This piston drives a vacuum valve's stem from a double-acting air cylinder with an 80 mm bore and 25 mm of stroke; 300 are needed a year. It travels between two fixed stops whose faces are 43 mm apart, the lower one 40 mm across and the upper one 60 mm, and it sits on a 24.92 mm rod that ends in a spigot 11.95 mm in diameter and 6 mm long, tapped M6. Air reaches 7 bar on either side, giving 3.52 kN down and 3.2 kN up, at up to 80 °C, and sensors outside the barrel must detect a rubber magnet ring of 72 mm bore and 3 mm width on the piston.

The stops and the stroke leave 43 − 25 = 18 mm of length, and everything has to fit in it. The body is turned from 6061 to 79.5 mm, and a 4 mm wide groove for a PTFE band keeps metal off the bore. A single 3.5 mm O-ring on a 74.2 mm root seals both ways with 17% squeeze. The magnet has its own groove between them.

Downward thrust goes straight into the rod's shoulder. Upward pull goes through one M6 screw, 3,200/20.1 = 159 MPa, and a 3.8 mm web under its washer, where shear around 12 mm is about 22 MPa. The screw sits in a well 8 mm deep, so its head stays below the face that meets the upper stop.

A shallow recess, 16 mm across, holds a small O-ring around the spigot, so that air cannot leak past the screw.

The model, in build123d:

```python
"""Piston."""

from build123d import *

CYLINDER_D = 80
ROD_SPIGOT = 12
PISTON_T, PISTON_WEB, PISTON_SOCKET, PISTON_WELL, PISTON_GLAND = 18, 10, 6.2, 14, (16, 1.15)
PISTON_SEAL = (74.2, 1.5, 6)
PISTON_MAGNET = (72, 7.5, 10.5)
PISTON_BAND = (76, 12, 16)
CUT, ON_FLOOR = Mode.SUBTRACT, (Align.CENTER, Align.CENTER, Align.MIN)


def disc(d, z0, z1, mode=Mode.ADD, at=((0, 0),)):
    with Locations(*[(x, y, z0) for x, y in at]):
        Cylinder(d / 2, z1 - z0, align=ON_FLOOR, mode=mode)


def turned(*profile, mode=Mode.ADD):
    revolve(Face(Wire.make_polygon([(d / 2, 0, z) for d, z in profile])), Axis.Z, mode=mode)


def groove(d, z0, z1):
    turned((d, z0), (d + 10, z0), (d + 10, z1), (d, z1), mode=CUT)


with BuildPart() as piston:
    disc(CYLINDER_D - 0.5, 0, PISTON_T)
    for place in (PISTON_SEAL, PISTON_MAGNET, PISTON_BAND):
        groove(*place)
    disc(6.6, 0, PISTON_T, CUT)
    disc(ROD_SPIGOT, 0, PISTON_SOCKET, CUT)
    disc(PISTON_WELL, PISTON_WEB, PISTON_T, CUT)
    disc(PISTON_GLAND[0], 0, PISTON_GLAND[1], CUT)

result = piston.part
```
